A toy quadcopter finds walls by infrared echoes at 940 nm, and this piece must gather those arriving level from any side and bring them down to one receiver. It sits on the axis at the very top of a dome, in a recess 5.4 mm across whose floor is the datum, above a hole 3.66 mm across and 2.2 mm long; the receiver's lens is 3 mm across, points up and has its top 7.5 mm below the datum. It is the first thing to hit a ceiling, must not pass that knock to the lens, and is needed 200,000 times a year.

Echoes come in level and must leave downward, so the piece is a solid light guide with a 90 degree cone sunk in its top. Light inside transparent ABS meets the cone at 45 degrees. That is beyond the critical angle of about 41 degrees, so a polished surface reflects it without any coating. The dye is dark to the eye but passes infrared.

The cone is 1.7 mm deep and as much in radius, in a head 5.2 mm across and 1.6 mm high. A 0.8 mm rounding on the top edge leaves only 0.8 mm of straight side as the window, so the sensing range has to be tested.

The 3.6 mm stem is cemented into the dome's hole, in which it would otherwise be loose by 0.06 mm, and is wider than the lens. It ends 0.5 mm above the lens, and the head's shoulder rests on the dome, which takes the knocks. The mould parts under the head, and its cavity forms the cone.

CAD program (OpenSCAD, mm):

```openscad
// Knob.

$fn = 96;

PP_WALL = 0.7;
CARRIER_TOP = 55;
KNOB_D = 5.2;
KNOB_TOP = 67.4;
KNOB_EDGE = 0.8;
KNOB_SEAT_Z = 65.8;
KNOB_STEM_D = 3.6;
KNOB_CONE_R = 1.7;
KNOB_BOSS_Z = 63.6;
KNOB_GAP = 0.5;
SENSOR_TOP = CARRIER_TOP - PP_WALL;
RECEIVER_HIGH = 4;

// Light guide of the receiver; its dye passes infrared. The polished 90 degree hollow in its top reflects level echoes from all sides down the stem.
// Its head sits on the dome, which takes a knock on the ceiling, and the stem ends clear of the lens.
// The datum, the floor of the dome's recess, is at z = KNOB_SEAT_Z, 65.8 mm above the origin.
module knob() {
    foot = SENSOR_TOP + RECEIVER_HIGH + KNOB_GAP;
    edge = [for (i = [0 : 24])
        let (a = 90 * i / 24)
        [KNOB_D / 2 - KNOB_EDGE + KNOB_EDGE * cos(a),
         KNOB_TOP - KNOB_EDGE + KNOB_EDGE * sin(a)]];

    rotate_extrude()
        polygon(concat(
            [
                [0, foot],
                [KNOB_STEM_D / 2 - 0.1, foot],
                [KNOB_STEM_D / 2, KNOB_BOSS_Z],
                [KNOB_STEM_D / 2, KNOB_SEAT_Z],
                [KNOB_D / 2, KNOB_SEAT_Z]
            ],
            edge,
            [
                [KNOB_CONE_R, KNOB_TOP],
                [0, KNOB_TOP - KNOB_CONE_R]
            ]
        ));
}

knob();
```
